Background: a 60 kg drone stands on four legs that lean 26.5° from upright. This is the leg for two opposite corners. Distances run down the leg's axis from where it meets the flat underside of the frame's bar.

Requirements:

- It fits a socket with a 30.4 mm bore that ends at 50 mm, with an M5 cross bolt at 34 mm.
- A two-part clamp with a 30 mm bore is centred at 231 mm. Its M4 bolts cross the leg at 207 and 255 mm, turned 46.2° anticlockwise from the M5 bolt, seen from above.
- A rubber foot with a 29.3 mm bore covers it from 318 mm to the bore's floor at 390 mm. An M4 bolt, parallel to the M5 one, crosses at 332 mm.
- The foot's middle is at 399 mm. A hard landing puts 600 N upwards through it.
- Wet fields, chemicals, stones.
- 6,000 a year.

All the neighbours grip a straight 30 mm round, so the leg is a length of 6061-T6 tube, sawn square, cross-drilled in a jig and anodised against the chemicals.

The wall follows from the landing. Bending is greatest where the leg leaves its socket: 600 N × sin 26.5° × 349 mm = 93 N m. A 1.5 mm wall gives a section modulus of 912 mm³ and so 102 MPa, less than half the yield strength.

The tube runs from 11 to 390 mm. Because the leg leans, the bar's underside comes 7.5 mm down at the tube's edge, so a square-cut end at 11 mm clears it by 3.5 mm and needs no mitre. The lower end stands on the floor of the foot's bore, so landing loads go into rubber and not into the foot's bolt.

The holes are 5.5 mm for the M5 bolt and 4.5 mm for the M4 ones. All lie inside a socket, clamp or foot, away from the most stressed section.

CAD program (build123d, mm):

```python
"""Leg A."""

from collections import namedtuple
from math import cos, hypot, radians, sin
from build123d import *

BOTH = (1, -1)
CLEAR = {3: 3.4, 4: 4.5, 5: 5.5, 6: 6.6}  # ISO 273 medium
LEG_LEAN = 26.5
LEG_TURN = 47
LEG_D, LEG_WALL, LEG_FROM, LEG_TO = 30, 1.5, 11, 390
SOCKET_BOLT = 34
TEE = 231
TEE_BOLT = 24
FOOT_BOLT = 332
Drilled = namedtuple("Drilled", "at along d depth how", defaults=["drill"])
Y = Vector(0, 1, 0)
Z = Vector(0, 0, 1)


def polar(r, angle, about=(0, 0)):
    return about[0] + r * cos(radians(angle)), about[1] + r * sin(radians(angle))


def oblong(u0, u1, v0, v1, r=0):
    return [(u0, v0, r), (u1, v0, r), (u1, v1, r), (u0, v1, r)]


def anticlockwise(points):
    points = [(*p, 0)[:3] for p in points]
    return points if sum(a[0] * b[1] - a[1] * b[0] for a, b in zip(points, points[1:] + points[:1])) > 0 else points[::-1]


def outline(points, plane=Plane.XY):
    """A sketch through corners (u, v) or (u, v, radius)."""
    points = anticlockwise(points)
    with BuildSketch(plane) as sketch:
        Polygon(*[p[:2] for p in points], align=None)
        for radius in {r for _, _, r in points if r > 0}:
            fillet([c for c in sketch.vertices() if any(r == radius and hypot(c.X - u, c.Y - v) < 1e-4 for u, v, r in points)], radius)
    return sketch.sketch


def spin(profile, mode=Mode.ADD):
    """Revolves (radius, z) about z."""
    revolve(outline(profile, Plane.XZ), Axis.Z, mode=mode)


def ring(bore, outside, z0, z1, mode=Mode.ADD):
    spin(oblong(bore / 2, outside / 2, z0, z1), mode)


def drill(holes):
    add([Solid.make_cylinder(hole.d / 2, hole.depth, Plane(hole.at, z_dir=hole.along)) for hole in holes], mode=Mode.SUBTRACT)


LEG_UP = Vector(*polar(-sin(radians(LEG_LEAN)), LEG_TURN), cos(radians(LEG_LEAN)))  # of the front right leg
TEE_TURN = LEG_UP.cross(Y).get_angle(Z.cross(LEG_UP) * -1)


def leg_holes(hand):
    tee = Vector(*polar(1, 90 + hand * TEE_TURN), 0)
    return [Drilled((0, LEG_D / 2, -SOCKET_BOLT), -Y, CLEAR[5], LEG_D), Drilled((0, LEG_D / 2, -FOOT_BOLT), -Y, CLEAR[4], LEG_D),
            *(Drilled(tee * (LEG_D / 2) + Z * (s * TEE_BOLT - TEE), -tee, CLEAR[4], LEG_D) for s in BOTH)]


hand = 1

with BuildPart() as leg:
    ring(LEG_D - 2 * LEG_WALL, LEG_D, -LEG_TO, -LEG_FROM)
    drill(leg_holes(hand))

result = leg.part
```
